Behind a drone's nose propeller sits a plate that backs the propeller and carries the spinner. Datum: the propeller's rear face; distances run aft.

- The shaft is 8 mm. Its driving shoulder, 14 across, bears at 2.5.
- A fixed wall stands at 11. On it are four screw heads, 5.5 across and 2.4 high, at 22 from the axis.
- The spinner has a bore of 57.6 and ends at 10. Two M3 countersunk screws hold it, at 5.5, on opposite sides.

It turns at up to 8,500 rpm with 1.3 N m and a pull of 45 N, so it must run true. The spinner comes off whenever the propeller does. Rain and dust. 60 a year.

Running true at 8,500 rpm decides this one: bore, faces and rim should share one axis, so I turn it from 6061 bar. The bore is 8.02 mm, close on the shaft.

The floor is 2.5 mm thick, which fills the space between shoulder and propeller. The nut clamps all three, and friction carries the torque.

The spinner's screws need a rim. It is 57.4 mm across, 0.1 mm inside the spinner all round, and 10 mm long, so it ends 1 mm short of the wall. At that length it passes beside the four fixed screw heads, which reach 24.75 mm from the axis. A rim 3 mm thick leaves a radius of 25.7 inside, so they clear by nearly 1 mm. Its thickness also gives the two M3 threads six turns.

The threads are cut in a jig, and the piece is anodised black.

CAD program (CadQuery, mm):

```python
"""Backplate."""

import cadquery as cq

BACKPLATE_X, BACKPLATE_BORE, BACKPLATE, BACKPLATE_RIM = 52, 8.02, (57.4, 10, 2.5), 3  # diameter, length, floor
SPINNER_SCREW_X = 57.5

d, length, wall = BACKPLATE
plate = (
    cq.Workplane("XZ")
    .polyline([
        (BACKPLATE_BORE / 2, 0),
        (d / 2 - 0.5, 0),
        (d / 2, 0.5),
        (d / 2, length),
        (d / 2 - BACKPLATE_RIM, length),
        (d / 2 - BACKPLATE_RIM, wall),
        (BACKPLATE_BORE / 2, wall),
    ])
    .close()
    .revolve(360, (0, 0, 0), (0, 1, 0))
)
screws = (
    cq.Workplane("XZ", origin=(0, 0, SPINNER_SCREW_X - BACKPLATE_X))
    .circle(3 / 2)
    .extrude(d, both=True)
)  # M3

result = plate.cut(screws)
```
